A robot elbow's cast housing needs a removable cover over its circuit board, smooth to the touch because people work beside the arm. Datum is the crossing of two joint axes, one leg running down −Z and one barrel along +Y. The housing's surface is a 60 mm radius dome round that point; the leg narrows to 56 mm radius at 34 mm down and 51.5 at 68, and the barrel's radius is 59, with a 5 mm blend. Its flat mouth faces −Y, tilted 26° upward, 12 mm from the datum. M3 threads 7 mm deep lie in that plane at (0, −77), (±31, −58), (±48, −20), (±47, 23) and (0, 53), across and up. The 76 mm board, centred on Y, ends at y = −24.2, with wiring to −42. 100 a year.

The cover has to carry on a domed, tapering surface, and it bears no load. Printing in PA12 powder gives that shape without a mould for 100 pieces; paint then matches it to the housing.

Its outside is the housing's own form beyond the mouth, so there is no step at the seam. The wall is 2.5 mm. At the board's rim the inner face is still 43 mm from the datum, which leaves 19 mm behind the board for plugs and wires.

Eight solid 9 mm pillars join the wall to the seam, one at each thread. Screw heads sink into 6.2 mm bores and rest on 3 mm of nylon, so nothing stands out to catch a sleeve. An M3 × 8 screw then reaches 5 mm into the housing. All pillars stand outside the board's edge.

CAD program (CadQuery, mm):

```python
"""Elbow cover."""

import math
import cadquery as cq

CLEAR = {3: 3.4}
COVER_WALL = 2.5
BLEND = 5
R = 60
FLOW = [(0, 60), (34, 56), (68, 51.5)]
LEG = 150
BARREL_R = 59
BARREL = 88
TILT = 26
LIFT = 12
SCREWS = [(0, -77), (31, -58), (48, -20), (47, 23), (0, 53)]
COVER_FLOOR = 3
COVER_BOSS = 9
COVER_SINK = 6.2
TO_BACK = cq.Plane(origin=(0, 0, 0), xDir=(0, 0, -1), normal=(0, 1, 0))


def cover_plane(lift=0):
    normal = cq.Vector(0, -math.cos(math.radians(TILT)), math.sin(math.radians(TILT)))
    return cq.Plane(origin=normal * (LIFT + lift), xDir=(1, 0, 0), normal=normal)


def cover_screws():
    return [(side * x, y) for x, y in SCREWS for side in ((-1, 1) if x else (1,))]


def leg_section(wall=0):
    r = R - wall
    flow = [(radius - wall, -z) for z, radius in FLOW]
    return (
        cq.Workplane("XZ")
        .moveTo(0, r)
        .threePointArc((r * math.sqrt(0.5), r * math.sqrt(0.5)), (r, 0))
        .spline(flow[1:], tangents=[(0, -1), (0, -1)], includeCurrent=True)
        .lineTo(flow[-1][0], -LEG)
        .lineTo(0, -LEG)
        .close()
    )


def casting_body(wall=0):
    """The outside of an elbow-shaped casting, or what lies within a wall of it."""
    barrel = cq.Workplane(TO_BACK).circle(BARREL_R - wall).extrude(BARREL)
    body = leg_section(wall).revolve(360, (0, 0), (0, 1)).union(barrel)
    if not wall:
        body = (
            body.edges()
            .filter(lambda e: e.geomType() not in ("LINE", "CIRCLE") and e.Center().y > 1)
            .fillet(BLEND)
        )
    return body


places = cover_screws()
bosses = cq.Workplane(cover_plane()).pushPoints(places).circle(COVER_BOSS / 2).extrude(R, both=True)
room = casting_body(COVER_WALL).cut(bosses)

cover_side = cq.Workplane(cover_plane()).rect(4 * R, 4 * R).extrude(2 * R)
screw_holes = cq.Workplane(cover_plane()).pushPoints(places).circle(CLEAR[3] / 2).extrude(R)
head_sinks = cq.Workplane(cover_plane(COVER_FLOOR)).pushPoints(places).circle(COVER_SINK / 2).extrude(R)
lid = casting_body().intersect(cover_side).cut(room).cut(screw_holes).cut(head_sinks)

result = lid
```
